- Job: the top of a vacuum valve's welded body. It takes a removable insert and the air cylinder above it.
- Datum: the end face of the body tube, z = 0.
- Tube: Ø50.8 outside, Ø47.8 inside, bored Ø49.2 for 0.8 mm at the end; welded without filler.
- Insert: a rim Ø59.9 and 2 mm thick, whose underside rests at z = 15. Below it a Ø47.6 spigot reaches down 4 mm.
- Seal between them: an O-ring of 48 mm bore and 2.5 mm cord.
- Air cylinder: Ø82.5, held by four 10-32 screws on Ø70, at 45° to the side port. They reach 10.7 mm below z = 17.
- Load: 565 N on each screw.
- Air arrives above the insert's rim opposite the side port and must get out sideways. Helium must reach the O-ring from outside for leak tests.
- 2,500 a year.

Turned from 304 bar, like a weld-neck flange. The neck is 5 mm high and 1.5 mm thick, the same as the tube, so the seam heats evenly and lies away from the heavy Ø82.5 ring. A Ø49.1 lip locates it in the tube.

The insert's rim drops into a Ø60 recess, 2 mm deep, and ends level with the top. The O-ring lies in a Ø54.4 step, 1.9 mm deep, which squeezes its cord by 24% while metal meets metal on the land outside it. The insert's spigot forms the ring's inner wall, so the step can be open to the bore and an ordinary boring bar reaches it.

The ring is 12 mm thick and tapped right through, so the screws find their full 10.7 mm of thread.

One milled notch, 5 mm wide and 2.5 mm deep, does both venting jobs. It cuts 0.5 mm below the land, so it lets the air out and opens a path to the O-ring.

The model, in CadQuery:

```python
"""Body flange. Weld-neck ring; the notch crosses the land under the insert's rim, so it lets out the air from above the rim and leads helium to the O-ring."""

import cadquery as cq

SCREW_D = 4.83
BREAK = 0.3
PLAY = 0.1
SHELL_D = 50.8
WALL = 1.5
SHELL_BORE = SHELL_D - 2 * WALL
STEP_D = 49.2
STEP_L = 0.8
FLANGE_D, FLANGE_T, WELD_NECK = 82.5, 12, 5
FLANGE_L = WELD_NECK + FLANGE_T
NOTCH_W = 5
NOTCH_DEPTH = 2.5
BOLT_CIRCLE, BOLTS, BOLT_START = 70, 4, 45
RECESS_D, RECESS, GLAND_D, GLAND = 60, 2, 54.4, 1.9  # for the insert and its O-ring


def half_section(*corners):
    """Sketch to revolve about Z, from (diameter, height) corners."""
    return cq.Workplane("XZ").polyline([(d / 2, z) for d, z in corners]).close()


floor, lip = FLANGE_L - RECESS, STEP_D - PLAY
flange = (
    half_section((SHELL_BORE, -STEP_L), (lip, -STEP_L), (lip, 0), (SHELL_D, 0), (SHELL_D, WELD_NECK),
                 (FLANGE_D, WELD_NECK), (FLANGE_D, FLANGE_L), (RECESS_D, FLANGE_L), (RECESS_D, floor),
                 (GLAND_D, floor), (GLAND_D, floor - GLAND), (SHELL_BORE, floor - GLAND))
    .revolve(360, (0, 0, 0), (0, 1, 0))
    .edges(cq.selectors.RadiusNthSelector(-1))
    .chamfer(BREAK)
    .copyWorkplane(cq.Workplane("XY", origin=(0, 0, FLANGE_L)))
    .polarArray(BOLT_CIRCLE / 2, BOLT_START, 360, BOLTS)
    .hole(SCREW_D)
)
notch = (
    cq.Workplane("XY", origin=(FLANGE_D / 2, 0, FLANGE_L))
    .box(FLANGE_D - SHELL_BORE, NOTCH_W, 2 * NOTCH_DEPTH)
)

result = flange.cut(notch)
```
